At the end of a lamp's arm, this plate and a mirrored one facing it carry the head's stem, which rolls between them. Positions are in mm from the arm's lower pivot, with x toward the head and y up.

- Arm pivots: M4 screws at (0, 0) and (14.5, 34.5).
- Roll axis: along x at y = 34.5, midway between the plates, whose inner faces are 12 mm apart.
- On the stem is a nylon bush, 15 mm across, that ends at x = 63. Its flange is 17 mm across and 6.4 wide, centred on x = 32.5.
- A 4 mm cross pin in the flange reaches 12.5 mm from the axis on one side.
- Friction must hold 1 N m of roll, and must be adjustable.
- Roll at least 90 degrees each way, but never a full turn. The stem must not pull out.
- 20,000 a year.

The plates themselves can be the clamp. This one is 2 mm S355 sheet, blanked, pressed and pierced. Pressing forms a channel 1.5 mm deep with the bush's 7.5 mm radius, from the nose at x = 61 back to x = 36.

Two M4 screws at x = 46, 11 mm above and below the axis, draw the plates on to the bush and clear it by 1.5 mm. With a friction of 0.25, low for dry nylon on steel, 1 N m needs 1 / (2 × 0.25 × 0.0075) = 267 N, which small screws give easily.

Behind the channel is a window 7 mm wide and 21 high. The bush's flange runs in it with 0.3 mm on each side, so the stem cannot slide out. The window starts 12 mm below the axis, which lets the pin's end swing in. It ends 9 mm above, where its edge stops the pin after 129 degrees. The facing plate does the same the other way.

The model, in FreeCAD:

```python
"""Near wrist plate. From the lower pivot, x runs away from the head here, so places toward the head are negative; z runs outward from the inner face."""

from math import cos, radians, sin, tan
import FreeCAD as App
import Part
from FreeCAD import Vector

BAR = 10
ARM_T = 2
PIVOT_HOLE = 4.3
WASHER_T = 1
RISE = 34.5
OUTER_SKEW = -14.5
WRIST_OUTLINE = [(-61, 53, 18), (-61, 16.5, 17), (-28, 16.5, 30), (-3, -8.5, 6), (9.5, 1.5, 7), (-6, 34, 30), (-23, 53, 28)]
WRIST_NOSE, CLAMP_X, CLAMP_SPAN, WINDOW_X, WINDOW_Z = -61, -46, 11, (-36, -29), (-12, 9)
GAP = BAR / 2 + WASHER_T  # from the middle to a plate
ROLL_BUSH_D = 15


def outline(corners):
    """A face from corners (x, y) or (x, y, radius)."""
    points = [Vector(c[0], c[1], 0) for c in corners]
    arcs, ends = [], []
    for i, corner in enumerate(corners):
        p = points[i]
        if len(corner) == 2:
            arcs.append(None)
            ends.append((p, p))
            continue
        r = corner[2]
        back = (points[i - 1] - p).normalize()
        ahead = (points[(i + 1) % len(points)] - p).normalize()
        half = back.getAngle(ahead) / 2
        start = p + back * (r / tan(half))
        end = p + ahead * (r / tan(half))
        middle = p + (back + ahead).normalize() * (r / sin(half) - r)
        arcs.append(Part.Arc(start, middle, end).toShape())
        ends.append((start, end))

    edges = []
    for i, arc in enumerate(arcs):
        if arc:
            edges.append(arc)
        edges.append(Part.LineSegment(ends[i][1], ends[(i + 1) % len(ends)][0]).toShape())
    return Part.Face(Part.Wire(edges))


WRIST_PIVOTS = [(0, 0), (OUTER_SKEW, RISE)]
WRIST_CLAMPS = [(CLAMP_X, RISE - CLAMP_SPAN), (CLAMP_X, RISE + CLAMP_SPAN)]
WINDOW = [(WINDOW_X[i], RISE + WINDOW_Z[k], 1) for i, k in ((0, 0), (1, 0), (1, 1), (0, 1))]


def channel_line(t):
    """Section of a wrist plate, t above its inner face, across the channel for the roll bush."""
    r, reach = ROLL_BUSH_D / 2 + t, 60
    crest = ROLL_BUSH_D / 2 - GAP + t
    lean = radians(30)
    apex = crest + r / cos(lean) - r
    foot = (apex - t) / tan(lean)
    return [(RISE - reach, t), (RISE - foot, t, 3.6 - t), (RISE, apex, r), (RISE + foot, t, 3.6 - t), (RISE + reach, t)]


section = outline(channel_line(0) + channel_line(ARM_T)[::-1])
# section x runs along y, section y along z
section.Placement = App.Placement(Vector(WRIST_NOSE, 0, 0), App.Rotation(Vector(1, 1, 1), 120))
channel = section.extrude(Vector(WINDOW_X[0] - WRIST_NOSE, 0, 0))
flat = Part.makeBox(80, 120, ARM_T, Vector(WINDOW_X[0], RISE - 60, 0))

plate = channel.fuse(flat)
plate = plate.common(outline(WRIST_OUTLINE).extrude(Vector(0, 0, 10)))
plate = plate.cut(outline(WINDOW).extrude(Vector(0, 0, 10)))
for x, y in WRIST_PIVOTS + WRIST_CLAMPS:
    plate = plate.cut(Part.makeCylinder(PIVOT_HOLE / 2, 10, Vector(x, y, 0)))

result = plate.removeSplitter()
Part.show(result)
```
